Design the box that carries a motor's power receptacle on top of its frame and gives the leads room to turn down into the motor.

Datum: centre of the foot, x rearward, z up. The foot sits on a gasket on a flat that ends at x = 12; a bracket of the same height follows and must slide out rearward beneath the box. Four M4 screws go down into the frame at x = -14.5 and 6.5, y = ±9. The leads, four of 3.5 and two of 1.8, pass a slot of 13 x 28 centred at x = -4.

The receptacle has a 44.5 square flange on a 0.8 gasket, M3 screws on a 34.9 square, a 35 barrel reaching 7 below the flange and solder cups reaching 11. The flange may lie at most 35 above the frame. Box and receptacle must be earthed. IP65; 3,000 boxes a year.

A thin-walled box with bosses, at 3,000 a year, suits die casting in A380. The two sealing faces are milled.

It is 45 mm square at the top, to match the receptacle's flange, with walls of 3 mm. The M3 threads sit in corner bosses inside and end blind.

The four M4 screws stand inside the box, so their holes need no seals of their own. Each has a spot-faced, bare seat, 3.6 mm above the foot. With a serrated washer under its head, the screw carries the earth past the gasket.

The height of 26.5 mm comes from the leads. The solder cups end 16.3 mm above the foot and the screw heads reach about 8 mm, which leaves some 8 mm for the leads to shift sideways into the slot. The foot is flat throughout, so the bracket slides out beneath its rear end.

CAD program (CadQuery, mm):

```python
"""Pedestal."""

from math import radians, tan
import cadquery as cq

SKIM = 0.5
DRAFT_OUT = 1
DRAFT_LOW = 4
DRILL_POINT = 140
PITCH = {3: 0.5, 4: 0.7, 5: 0.8, 6: 1, 10: 1.5, 12: 1.75}  # ISO 261 coarse
CLEARANCE = {3: 3.4, 4: 4.5, 5: 5.5, 6: 6.6}  # ISO 273 medium
PEDESTAL = 45
PEDESTAL_HIGH = 26.5
PEDESTAL_R = 4
PEDESTAL_WALL, PEDESTAL_FLOOR, PEDESTAL_BOSS_R = 3, 4, 3.8
PEDESTAL_SCREWS = [(x, y) for x in (-14.5, 6.5) for y in (-9, 9)]  # M4, from the pedestal's centre
SHELL_TAPPED = 7
PEDESTAL_SEAT, PEDESTAL_SEAT_D = 3.6, 8.5  # bare seats in the floor, through which the screws earth the pedestal
LEAD_SLOT_AT, LEAD_SLOT, LEAD_SLOT_R = -4, (13, 28), 4.5
POWER = dict(flange=44.5, holes=34.9, hole=3.9, thread=38.1, neck=34.5, high=21.5, barrel=35)


def lean(depth, angle):
    return depth * tan(radians(angle))


def tap_drill(size):
    return round(size - PITCH[size] + 0.01, 1)


def drilled_depth(size, tapped):
    return tapped + 2 * PITCH[size]


def tapped_hole(size, tapped):
    """A blind thread from z = 0 down, with the rest of its core hole."""
    core = tap_drill(size) / 2
    depth = drilled_depth(size, tapped)
    point = lean(core, 90 - DRILL_POINT / 2)
    return (
        cq.Workplane("XZ")
        .polyline([(0, 0), (size / 2, 0), (size / 2, -tapped), (core, -tapped), (core, -depth), (0, -depth - point)])
        .close()
        .revolve(360, (0, 0), (0, 1))
    )


def facing_down(z):
    return cq.Location((0, 0, z), (1, 0, 0), 180)


def square_points(spacing):
    return [(x * spacing / 2, y * spacing / 2) for x, y in ((1, 1), (-1, 1), (-1, -1), (1, -1))]


def drafted_down(sketch, top, depth, angle):
    """A sketch carried down from z = top, narrowing by the draft angle."""
    mouth = sketch.reset().faces().val().outerWire()
    foot = mouth.offset2D(-lean(depth, angle), "intersection")[0].moved(cq.Location((0, 0, depth)))
    return cq.Workplane(obj=cq.Solid.makeLoft([mouth, foot]).moved(facing_down(top)))


def pedestal_room():
    """The hollow, with the lead slot through the floor."""
    top = PEDESTAL_HIGH + SKIM
    mouth = (
        cq.Sketch()
        .rect(PEDESTAL - 2 * PEDESTAL_WALL, PEDESTAL - 2 * PEDESTAL_WALL)
        .push(square_points(POWER["holes"]))
        .circle(PEDESTAL_BOSS_R, mode="s")
        .reset()
        .clean()
        .vertices()
        .fillet(2.5)
    )
    room = drafted_down(mouth, top, top - PEDESTAL_FLOOR, 1.5).faces("<Z").edges().fillet(0.8)
    lead_slot = (
        cq.Workplane("XY", origin=(LEAD_SLOT_AT, 0, -SKIM))
        .placeSketch(cq.Sketch().rect(*LEAD_SLOT).vertices().fillet(LEAD_SLOT_R))
        .extrude(PEDESTAL_FLOOR + 2 * SKIM, taper=-DRAFT_LOW)
    )
    return room.union(lead_slot)


def pedestal_casting():
    block = cq.Sketch().rect(PEDESTAL, PEDESTAL).vertices().fillet(PEDESTAL_R)
    return drafted_down(block, PEDESTAL_HIGH + SKIM, PEDESTAL_HIGH + 2 * SKIM, DRAFT_OUT).cut(pedestal_room())


screw_hole = tapped_hole(3, SHELL_TAPPED).val()

pedestal = (
    pedestal_casting()
    .intersect(cq.Workplane("XY").box(2 * PEDESTAL, 2 * PEDESTAL, PEDESTAL_HIGH, centered=(True, True, False)))
    .faces(">Z")
    .workplane(origin=(0, 0, PEDESTAL_HIGH))
    .pushPoints(PEDESTAL_SCREWS)
    .cboreHole(CLEARANCE[4], PEDESTAL_SEAT_D, PEDESTAL_HIGH - PEDESTAL_SEAT)
    .pushPoints(square_points(POWER["holes"]))
    .eachpoint(lambda loc: screw_hole.moved(loc), combine="cut")
)

result = pedestal
```
